Below a valve's handle, the stop pin runs in a slot that is open to the side. A cover is wanted for the slot and for the nut beneath it. Depths are from the bonnet's top.

- The bonnet is 17.45 mm across down to 4 mm, then widens at 45 degrees to 19.05 mm at 4.8 mm.
- The slot is 3.5 mm deep. The pin sweeps out to a radius of 8.5 mm.
- The nut lies from 4.8 to 7.8 mm and is 25 mm over its corners.
- The turning hub comes down to 0.45 mm above the bonnet.
- No loads except handling and wiping with alcohol. The cover stays on for good.
- 300 a year.

Nothing loads this cover, so it can be thin and light. I turn it from 6061 bar and anodise it against handling.

A bore of 17.40 mm presses on the bonnet with 0.05 mm of interference and needs no screw. A 0.83 mm chamfer under the bore sits on the bonnet's 45 degree shoulder, which fixes the height. The top then ends 0.2 mm below the bonnet's, clear of the hub. The same bore closes the slot's open side and leaves the pin 0.2 mm.

Below, the cover widens to a 27 mm recess, 3 mm deep, which hides the nut with 1 mm to spare at its corners. The wall there is 0.8 mm. Outside, a 3 mm radius joins the 28.6 mm rim to a cone that narrows to 22 mm at the top.

The part in CadQuery (millimetres):

```python
"""Skirt. Z = 0 is the cover's lower edge, 7.8 mm below the bonnet's top; Z points up to the hub."""

import cadquery as cq

BONNET_D = 19.05
CROWN_D = 17.45
PANEL_T = 3
SKIRT_D = 28.6
SKIRT_H = 7.6
SKIRT_WALL = 0.8
SKIRT_KNEE, SKIRT_KNEE_R, SKIRT_TOP_D = 4, 3, 22
SKIRT_BORE = SKIRT_D - 2 * SKIRT_WALL
SKIRT_SEAT_D = CROWN_D - 0.05

result = (
    cq.Workplane("XZ")
    .polyline([
        (SKIRT_BORE / 2, 0),
        (SKIRT_D / 2, 0),
        (SKIRT_D / 2, SKIRT_KNEE),
        (SKIRT_TOP_D / 2, SKIRT_H),
        (SKIRT_SEAT_D / 2, SKIRT_H),
        (SKIRT_SEAT_D / 2, PANEL_T + (BONNET_D - SKIRT_SEAT_D) / 2),  # sits on the bonnet's shoulder
        (BONNET_D / 2, PANEL_T),
        (SKIRT_BORE / 2, PANEL_T),
    ])
    .close()
    .revolve(360, (0, 0, 0), (0, 1, 0))
    .edges("%CIRCLE")
    .filter(lambda e: abs(e.Center().z - SKIRT_KNEE) < 0.001)
    .fillet(SKIRT_KNEE_R)
)
```
